Two ball bearings on a slide's drive screw are held in an aluminium block, and this piece clamps their outer rings from the open side against 1.8 kN of thrust. About the screw's axis, the outer ring measures 14.6 to 19 mm and the inner ring, which turns, 12.4 mm; a 12 mm screw passes through, and M3 threads 8 mm deep lie on 21 mm across by 14 mm high. The ring's face is 1.5 mm inside the block's face, which is 33 mm wide and reaches 13 mm above the axis and may be recessed to suit, and a carriage that stops here in an overrun allows up to 2.5 mm to stand proud, screw heads included. Indoor use, 1,500 a year.

Thrust toward the carriage ends up on four M3 screws, 1,800 / 4 = 450 N each, or about 89 MPa. The plate only has to carry that from ring to screws without bending much, so it is 3 mm S355, laser-cut and blackened. It is a flat profile, so there is nothing to mill; the holes are drilled and countersunk in a jig.

The 14 mm bore covers the whole face of the outer ring, yet clears the turning inner ring by 0.8 mm and the screw by 1 mm all round. The outline is 30 x 23 mm with 4.5 mm corners, which surrounds the screw holes and still fits inside the block's face.

Countersunk heads lie flush. With the ring 1.5 mm deep, the plate stands 1.5 mm proud, and an overrunning carriage meets a flat face with no heads standing out.

The model, in FreeCAD:

```python
"""Bearing retainer. z = 0 bears on the outer ring."""

import FreeCAD as App
import Part
from FreeCAD import Vector

CLEARANCE = {3: 3.4, 4: 4.5, 5: 5.5}
SUNK_HEAD = {3: (6.72, 2)}  # ISO 10642: head diameter, key
RETAINER_SIZE, RETAINER_T, RETAINER_R, RETAINER_BORE = (30, 23), 3, 4.5, 14  # let into the face toward the carriage
RETAINER_HOLES = (21, 14)
RETAINER_THREAD = 3


def retainer_outline(play=0):
    radius = RETAINER_R + play
    x, y = (size / 2 + play - radius for size in RETAINER_SIZE)
    centres = [Vector(x, y, 0), Vector(-x, y, 0), Vector(-x, -y, 0), Vector(x, -y, 0)]
    arcs = [
        Part.makeCircle(radius, centre, Vector(0, 0, 1), 90 * i, 90 * (i + 1))
        for i, centre in enumerate(centres)
    ]
    edges = []
    for i, arc in enumerate(arcs):
        edges += [Part.makeLine(arcs[i - 1].Vertexes[-1].Point, arc.Vertexes[0].Point), arc]
    return Part.Face(Part.Wire(edges))


retainer = retainer_outline().extrude(Vector(0, 0, RETAINER_T))
retainer = retainer.cut(Part.makeCylinder(RETAINER_BORE / 2, RETAINER_T))

head_radius = SUNK_HEAD[RETAINER_THREAD][0] / 2
for x in (-RETAINER_HOLES[0] / 2, RETAINER_HOLES[0] / 2):
    for y in (-RETAINER_HOLES[1] / 2, RETAINER_HOLES[1] / 2):
        hole = Part.makeCylinder(CLEARANCE[RETAINER_THREAD] / 2, RETAINER_T + 2, Vector(x, y, -1))
        # 90 degree countersink: as deep as its radius
        sink = Part.makeCone(head_radius, 0, head_radius, Vector(x, y, RETAINER_T), Vector(0, 0, -1))
        retainer = retainer.cut(hole).cut(sink)

result = retainer
Part.show(result)
```
